Lift comes from 13 x 10 inch propellers: 330 mm across, 254 mm pitch. This one turns anticlockwise seen from above; the aircraft has two, so 1,000 a year.

It seats at z = 0 on a metal adapter 20 mm across, whose top has 24 radial teeth that are meant to bite into it. A 6 mm shaft passes through; its M6 thread runs from z = 11 to 22.5. On top come a spring washer, 14 mm wide and 1.5 mm thick, and a locknut 7 mm high.

Beneath the blades, screw heads within 15 mm of the axis reach to 9.5 mm below the seat. The motor's top, 52 mm across, lies 14.5 mm below it, and a cover farther out 17.9 mm.

Each must give 26 N in steady hover at about 7,400 rpm, and 46 N in bursts at 9,750 rpm with 1.1 N m. Unloaded it may reach 12,000 rpm. It will meet dry air from -10 to +40 °C, and grass.

Diameter and pitch are given, so thrust is won by blade area: three blades, widest between 72 and 95 mm radius, where they measure about 23 mm in plan. Square to the blade, thickness falls from about 3.5 mm near the hub (4.6 mm measured upright, as in the program) to 0.6 mm at the tip. The sections are cambered, with a round nose and a trailing edge of 0.3 to 0.4 mm, which still fills in a mould.

Glass-filled nylon is stiff, and soft enough for the adapter's teeth to bite. A true helix would stand at 77 degrees at 9 mm radius; the slope is eased to about 40, so the root fits a 13 mm high hub.

The hub is 24 mm across with a 6.1 mm bore. At 13 mm plus the washer, the nut starts at 14.5 mm and ends at 21.5, inside the thread. Slots from above between the blades, and from below under their roots, core out the thick hub. They and the hub have 1 degree of draft. Beneath the blades only the lower mould half reaches the hub's side, up to 11 mm high; if the hub widened toward the seat there too, 0.2 mm a side would lock it in. So below each blade its side narrows downward by 1 degree, to a radius of 11.6 mm at the seat, which still covers the 20 mm adapter. Root strength is to be tested by overspeed.

CAD program (build123d, mm):

```python
"""Anticlockwise propeller."""

import math
from build123d import *

PROP_D, PROP_PITCH, BLADES, ROOT_SLOPE = 330, 254, 3, 0.85
HUB_D = 24
HUB_H = 13
HUB_BORE = 6.1
HUB_DRAFT = 1
UNDER_H = 11  # height of the hub's side below a blade's leading edge
CHORD_Z, TRAILING_EDGE, TIP_RISE = 6.8, 0.4, 2
BLADE = [(9, 5.0, -6.4, 0.5, 4.4), (19, 6.4, -8, 0.8, 4.6), (32, 7.8, -9.4, 1.1, 4.5), (50, 9.3, -11, 1.3, 4), (72, 11, -12.6, 1.3, 3.2), (95, 11.4, -11.8, 1.1, 2.4),
         (115, 10.7, -9.6, 0.9, 1.9), (135, 9, -7.6, 0.7, 1.5), (149, 7.4, -6.2, 0.5, 1.2), (158, 5.6, -5.2, 0.3, 1), (163, 3, -4.4, 0, 0.8), (PROP_D / 2, 0.4, -3.6, 0, 0.6)]
UP = (Align.CENTER, Align.CENTER, Align.MIN)


def mean_line(r, lead, trail, camber, u):
    """A point of the camber line, from u = 0 at the nose to 1; the chord lies on the propeller's helix, eased toward the root."""
    y = lead + (trail - lead) * u
    return Vector(r, y, CHORD_Z + TIP_RISE * (2 * r / PROP_D) ** 2 + y / (ROOT_SLOPE**-4 + (2 * math.pi * r / PROP_PITCH) ** 4) ** 0.25 + 4 * camber * u * (1 - u))


def blade_section(r, lead, trail, camber, thick):
    """A cambered aerofoil with a round nose, across x at r."""
    stations = [(0.02, 0.39), (0.1, 0.78), (0.3, 1), (0.55, 0.82), (0.8, 0.43), (1, 0)]  # share of the chord, share of the thickness
    back, face = ([mean_line(r, lead, trail, camber, u) + Vector(0, 0, way * (f * thick + (1 - f) * u * TRAILING_EDGE) / 2) for u, f in stations] for way in (1, -1))
    along = [math.sqrt(u) for u, _ in stations]
    skin = Edge.make_spline([*back[::-1], mean_line(r, lead, trail, camber, 0), *face], parameters=[*(1 - t for t in along[::-1]), 1, *(1 + t for t in along)])
    return Face(Wire([skin, Edge.make_line(face[-1], back[-1])]))


def below_blade(r, lead, trail):
    """The space between the seat and the chord, a little wider than the blade, across x at r."""
    nose, tail = (mean_line(r, lead, trail, 0, u) for u in (-0.05, 1.05))
    return Face(Wire.make_polygon([Vector(r, tail.Y, 0), Vector(r, nose.Y, 0), nose, tail]))


with BuildPart() as blade:
    loft([blade_section(*row) for row in BLADE])
with BuildPart() as relief:  # lets the hub's side narrow downward below a blade, where the lower mould half forms it
    slope = math.tan(math.radians(HUB_DRAFT))
    seat_r = HUB_D / 2 - 2 * UNDER_H * slope
    extrude(below_blade(*BLADE[0][:3]), amount=4, dir=(1, 0, 0))
    Cone(seat_r, seat_r + HUB_H * slope, HUB_H, align=UP, mode=Mode.SUBTRACT)
with BuildPart() as prop:
    Cone(HUB_D / 2, HUB_D / 2 - HUB_H * math.tan(math.radians(HUB_DRAFT)), HUB_H, align=UP)
    with PolarLocations(0, BLADES):
        add(relief.part, mode=Mode.SUBTRACT)
        add(blade.part)
    Cylinder(HUB_BORE / 2, HUB_H, align=UP, mode=Mode.SUBTRACT)
    with BuildSketch(Plane.XY.offset(HUB_H)):
        with PolarLocations(8, BLADES, start_angle=60):
            SlotOverall(7, 4.4, rotation=90)
    extrude(amount=2.5 - HUB_H, taper=HUB_DRAFT, mode=Mode.SUBTRACT)
    with BuildSketch():  # cores out the blade roots
        with PolarLocations(6.8, BLADES):
            SlotOverall(6, 3.2, rotation=90)
    extrude(amount=HUB_H - 2.5, taper=HUB_DRAFT, mode=Mode.SUBTRACT)

result = prop.part
```
